Round a pump rotor's 100 mm drum, which spins clockwise from above at 33,000 rpm and grows 0.1 mm in radius, a fixed sleeve must drag gas from the last blades down to the drum's lower edge.

Heights are from that edge: at 53 the sleeve carries a stator disc, 143.2 mm across, under a ring of 139.2 mm bore whose 143.5 mm skirt reaches 1.5 mm down over it; at 35 the base's top face carries a 5 mm O-ring of 134 mm bore and, 63 mm from the axis, a 3 mm dowel standing up 4 mm; inside that face is a 116 mm cup, with a 25 mm exhaust bore in its wall centred at 2, feeding a 21 mm pipe. The housing's bore is 146 mm, the sleeve seals on an O-ring at -6 made for a 104 mm bore, and the stack above varies by 0.5 mm either way.

A bore of 100.7 mm leaves 0.35 mm to the drum at rest and 0.25 mm at speed. In it run 24 right-hand grooves, which lead down under a clockwise drum. They are 3 mm wide and 1.5 mm deep, with a lead of 96 mm, and can be chased like a multi-start thread because both ends are open: above into a 139.2 mm mouth, below into the 104 mm seal bore.

The sleeve is turned from 6061-T6 tube. Its flange rests on the O-ring alone, 4 mm above the base, so the cord is squeezed 20% and takes up the stack's error. Inside the cord the sleeve's shoulder stays 0.8 mm above the base's top face, and a 115.9 mm spigot below it centres the sleeve in the cup, with 0.05 mm of play all round. A 3.4 mm hole over the dowel stops it from turning.

Below, a 107 mm waist stands 4.5 mm inside the cup. Round the exhaust bore that opens π x 25 x 4.5 = 353 mm², about the pipe's own 346 mm². The price is a wall of only 1.5 mm at the seal.

The part in FreeCAD (millimetres):

```python
"""Drag sleeve."""

import FreeCAD as App
import Part
from FreeCAD import Vector

SLIP = 0.1
EDGE = 0.5
LEAD_IN = 3
CLEAR = {2.5: 2.7, 3: 3.4, 4: 4.5, 5: 5.5}
BASE_H = 102
SPIGOT_H = 8  # centres the housing
CUP_D = 116
FOOT_H = 15
BORE_D = 146
SHOULDER_Z = 106
GAP = 1
# hub, high
UPPER = (58, 8)
MIDDLE = (76, 4)
LOWER = (100, 3)
STAGES = [UPPER, UPPER, MIDDLE, MIDDLE, LOWER, LOWER, LOWER]
SPACER_BORE, SPACER_STEP, SKIRT = 139.2, 143.5, 2
STACK_W = 6.3
STACK_H = 4
STACK_FLOAT = 0.8
DRAG_L = 49
DRAG_MOUTH = 4
DRUM_CLEAR = 3
DRAG_GAP = 0.35
STARTS, LEAD, GROOVE_W, GROOVE_H = 24, 96, 3, 1.5  # of one depth where they might begin deeper
DRAG_BORE = LOWER[0] + 2 * DRAG_GAP
GROOVE_PITCH = LEAD / STARTS
WAIST_D, WAIST_H = 107, 20  # leaves the gas a way into the port all round, as wide as the stub's bore
DECK_D = 104
DECK_T = 6
DOWEL_D = 3
DOWEL_SUNK = 6
DOWEL_R = 63
JOINT = FOOT_H + BASE_H
ROTOR_Z = JOINT + SHOULDER_Z - sum(2 * (high + GAP) for hub, high in STAGES) - DRAG_MOUTH - DRAG_L
DRAG_SEAT, DRAG_END = JOINT + SPIGOT_H + STACK_FLOAT - ROTOR_Z, -DRUM_CLEAR - DECK_T


def turned(*corners):
    """A body of revolution about z, through corners (diameter, height)."""
    points = [Vector(d / 2, 0, z) for d, z in corners]
    face = Part.Face(Part.makePolygon(points + points[:1]))
    return face.revolve(Vector(0, 0, 0), Vector(0, 0, 1), 360)


def drag_groove(diameter, length):
    """One helical groove, which runs out at both ends."""
    path = Part.makeHelix(LEAD, length + 2 * GROOVE_PITCH, diameter / 2)
    path.translate(Vector(0, 0, -GROOVE_PITCH))
    inner, outer = diameter / 2 - GROOVE_H, diameter / 2 + GROOVE_H
    low, high = -GROOVE_PITCH, -GROOVE_PITCH + GROOVE_W
    profile = Part.makePolygon([Vector(inner, 0, low), Vector(outer, 0, low), Vector(outer, 0, high),
                                Vector(inner, 0, high), Vector(inner, 0, low)])
    return Part.Wire(path.Edges).makePipeShell([profile], True, True)


def drag_blank():
    """The O-ring under its flange stops gas creeping back, and presses the stack against the housing's shoulder."""
    top, outside, step, gland = DRAG_L + DRAG_MOUTH, BORE_D - SLIP, SPACER_STEP - SLIP, BORE_D - 2 * STACK_W
    roof, spigot = DRAG_SEAT - STACK_FLOAT + STACK_H, CUP_D - SLIP
    return turned((DRAG_BORE, 0), (DECK_D, 0), (DECK_D, DRAG_END + LEAD_IN / 2), (DECK_D + 2 * EDGE, DRAG_END), (WAIST_D, DRAG_END),
                  (WAIST_D, WAIST_H), (spigot, WAIST_H + LEAD_IN), (spigot, DRAG_SEAT), (gland, DRAG_SEAT), (gland, roof), (outside, roof),
                  (outside, top - SKIRT - 1), (outside - EDGE, top - SKIRT), (step, top - SKIRT), (step, top), (SPACER_BORE, top),
                  (SPACER_BORE, DRAG_L), (DRAG_BORE, DRAG_L))


groove = drag_groove(DRAG_BORE, DRAG_L)
grooves = [groove.rotated(Vector(0, 0, 0), Vector(0, 0, 1), i * 360 / STARTS) for i in range(STARTS)]
dowel_hole = Part.makeCylinder(CLEAR[DOWEL_D] / 2, DOWEL_SUNK, Vector(0, DOWEL_R, DRAG_SEAT))
sleeve = drag_blank().cut(grooves).cut(dowel_hole)

result = sleeve.removeSplitter()
Part.show(result)
```
